You're designing the main disc of an air piston that pushes a steel rack along an anodised 63 mm bore. z = 0 is the face on the rack; pressure, up to 1 MPa, comes from the other side and gives 3,117 N.

It carries a U-cup seal, 63 x 53 x 6.5, with its heel toward the rack, and a brittle magnet ring, 62 x 48 x 5, on the pressure side. A second disc seats at z = 16.4 and centres itself with a 25.9 mm plug, 1.8 long. That height sets the machine's stroke, within 0.025.

From the rack's side comes a connecting screw: 13.9 diameter up to a shoulder at z = 10.1, then a 10 mm sleeve up to z = 14.2. An O-ring, 10 x 1.5, must seal on the sleeve. At the start of each stroke the disc is pressed sideways on the bore with about 125 N. 4,000 a year.

Every feature is round, so the disc is turned from 6061-T6 bar, with rim, grooves and recess in one chucking.

Only one part of it may touch the bore: the land behind the seal's heel, 62.7 in diameter and 3.3 wide. It takes the 125 N, so the disc is hard anodised. It also backs the seal against the air. The rim on the other side of the seal is 62.2 and stays clear.

The seal groove is 53 in diameter and 6.8 wide, 0.3 more than the seal. The magnet sits on a 47.7 step, 5.2 high, so the second disc closes over it with 0.2 to spare and cannot crack it.

In the middle, a 14 pocket, 10.1 deep, meets the connecting screw's shoulder. A recess 26 wide and 2 deep takes the plug without bottoming, so the discs meet face to face. The O-ring groove is 12.4, which leaves 1.2 for a 1.5 cord: 20% squeeze.

The model, in FreeCAD:

```python
"""Inner piston disc. z = 0 bears on the rack."""

import FreeCAD as App
import Part
from FreeCAD import Vector

EDGE = 0.3
LEAD_IN = 0.5
PISTON_D, RIM_D = 62.7, 62.2  # only the wide land behind the seal can touch the bore
INNER_DISC_T = 16.4
SEAL_GROOVE_D, SEAL_GROOVE_W, SEAL_LAND = 53, 6.8, 3.3
MAGNET_STEP_D, MAGNET_STEP_H = 47.7, 5.2
DISC_PILOT_D, DISC_RECESS = 26, 2
PISTON_ORING_GROOVE_D, PISTON_ORING_GROOVE_W = 12.4, 2.2
SLEEVE_HOLE = 10.2
HOOK_POCKET_D, HOOK_POCKET_DEPTH = 14, 10.1

r, floor, step = PISTON_D / 2, INNER_DISC_T - DISC_RECESS, INNER_DISC_T - MAGNET_STEP_H
groove = floor - PISTON_ORING_GROOVE_W
profile = [
    (HOOK_POCKET_D / 2 + 2 * LEAD_IN, 0),
    (r - LEAD_IN, 0),
    (r, LEAD_IN),
    (r, SEAL_LAND),
    (SEAL_GROOVE_D / 2, SEAL_LAND),
    (SEAL_GROOVE_D / 2, SEAL_LAND + SEAL_GROOVE_W),
    (RIM_D / 2, SEAL_LAND + SEAL_GROOVE_W),
    (RIM_D / 2, step),
    (MAGNET_STEP_D / 2, step),
    (MAGNET_STEP_D / 2, INNER_DISC_T - LEAD_IN),
    (MAGNET_STEP_D / 2 - LEAD_IN, INNER_DISC_T),
    (DISC_PILOT_D / 2 + EDGE, INNER_DISC_T),
    (DISC_PILOT_D / 2, INNER_DISC_T - EDGE),
    (DISC_PILOT_D / 2, floor),
    (PISTON_ORING_GROOVE_D / 2, floor),
    (PISTON_ORING_GROOVE_D / 2, groove),
    (SLEEVE_HOLE / 2, groove),
    (SLEEVE_HOLE / 2, HOOK_POCKET_DEPTH),
    (HOOK_POCKET_D / 2, HOOK_POCKET_DEPTH),
    (HOOK_POCKET_D / 2, 2 * LEAD_IN),
]
points = [Vector(x, 0, z) for x, z in profile]
face = Part.Face(Part.makePolygon(points + points[:1]))
disc = face.revolve(Vector(0, 0, 0), Vector(0, 0, 1), 360)

result = disc
Part.show(result)
```
